We need the cover for the cell bay under a toy's power block. Datum: the screw's axis at the cover's outer face; y runs rearward, z into the block.

- The opening is 29.2 mm wide. At its corners it runs from y = -3.95 to 58.25; both ends bow outward by 0.77 at mid-width.
- At the rear, a slot 6.3 wide, from z = 1.2 to 2.7, reaches to y = 60.85.
- In front, an M2 screw with a shank waisted to 1.45 over 2 mm enters a trapped nut at z = 2.3. Once fitted, the screw must stay with the cover.
- Two cells up to 14.5 across lie lengthwise at x = ±7.25, z = 8.5. Contact supports fill the bay ahead of y = 5.5 and behind 57.2. The cover bears on their outer faces, which lie at z = 1.2 at mid-width and slope to 1.05 at the sides.

Children will pry and press at it, and it must not open without a tool. Indoor use; 50,000 a year.

The cells come down to z = 8.5 - 7.25 = 1.25, so the plate can be only 1.2 mm thick. Over 62 mm a plate that thin could be bowed until its rear end leaves the slot. It gets its stiffness where the round cells leave room: a rib 4 mm high between them and one of 2.9 mm along each side, where the plate thins to 1.05 to suit the supports, all 1.15 thick at the root. They run from about y = 8 to 55, clear of the contact supports.

A 6 mm wide tongue hooks into the rear slot, so one screw is enough. Its hole is 1.7 mm: the M2 thread is driven through once, and the 1.45 waist then turns freely but can't fall out.

The door is injection moulded in ABS, with the ribs drafted 0.6° and their roots rounded. The gate sits amid the straight front edge, where the bowed opening stands 0.9 mm off and a gate mark touches nothing.

CAD program (CadQuery, mm):

```python
"""Door. The cell door; z = 0 is its outer face, y = 0 its screw."""

from math import radians, tan
import cadquery as cq

RIB_DRAFT = 0.6  # ribs, and the slope of the plate's inner face
CORNER_R = 0.6
CASE_X = 15.7
WALL = 1.2
CASE_REAR = 76.5
INNER_X = CASE_X - WALL
DOOR_Y, DOOR_TO, DOOR_GAP, DOOR_SCREW_Y, TONGUE_WIDE = 11.7, 73.9, 0.15, 15.65, 6  # the opening's ends, at its corners
DOOR_RIB, DOOR_RIB_Y, DOOR_RIB_H = 1.15, (23, 71), (4, 2.8)  # heights over z = WALL: between the cells, beside them
CAPTIVE_HOLE_D = 1.7


def slope(angle):
    return tan(radians(angle))


half, front, rear = INNER_X - 0.15, DOOR_Y + DOOR_GAP - DOOR_SCREW_Y, DOOR_TO - DOOR_GAP - DOOR_SCREW_Y
eaves, tip = WALL - half * slope(RIB_DRAFT), CASE_REAR - 0.3 - DOOR_SCREW_Y
door = (
    cq.Workplane("XZ", origin=(0, rear, 0))
    .polyline([(0.3 - half, 0), (half - 0.3, 0), (half, 0.3), (half, eaves), (0, WALL), (-half, eaves), (-half, 0.3)])
    .close()
    .extrude(rear - front)
)
tongue = (
    cq.Workplane("YZ")
    .polyline([(rear - 3, WALL / 2), (rear, WALL / 2), (rear, WALL + 0.1), (tip - 0.5, WALL + 0.1), (tip, WALL + 0.4), (tip, 2 * WALL + 0.1), (rear - 1.3, 2 * WALL + 0.1)])
    .close()
    .extrude(TONGUE_WIDE / 2, both=True)
)
door = door.union(tongue)

start, stop = (y - DOOR_SCREW_Y for y in DOOR_RIB_Y)
for x, high in ((0, DOOR_RIB_H[0]), (DOOR_RIB / 2 - half, DOOR_RIB_H[1]), (half - DOOR_RIB / 2, DOOR_RIB_H[1])):  # ribs, so that it can't be bowed off its tongue
    top = WALL + high
    foot_x = DOOR_RIB / 2
    top_x = foot_x - (top - eaves) * slope(RIB_DRAFT)
    rib = (
        cq.Workplane("XZ", origin=(0, stop, 0))
        .polyline([(x - foot_x, eaves), (x + foot_x, eaves), (x + top_x, top), (x - top_x, top)])
        .close()
        .extrude(stop - start)
    )
    ends = (
        cq.Workplane("YZ")
        .polyline([(start, WALL / 2), (stop, WALL / 2), (stop - top / slope(75), WALL / 2 + top), (start + top / slope(45), WALL / 2 + top)])
        .close()
        .extrude(half, both=True)
    )
    door = door.union(rib.intersect(ends))

door = (
    door.edges("|Y")
    .filter(lambda e: start < e.Center().y < stop and eaves < e.Center().z < WALL and abs(e.Center().x) < half - 0.1)
    .fillet(CORNER_R)
)
door = door.cut(cq.Workplane("XY").circle(CAPTIVE_HOLE_D / 2).extrude(2 * WALL))

result = door
```
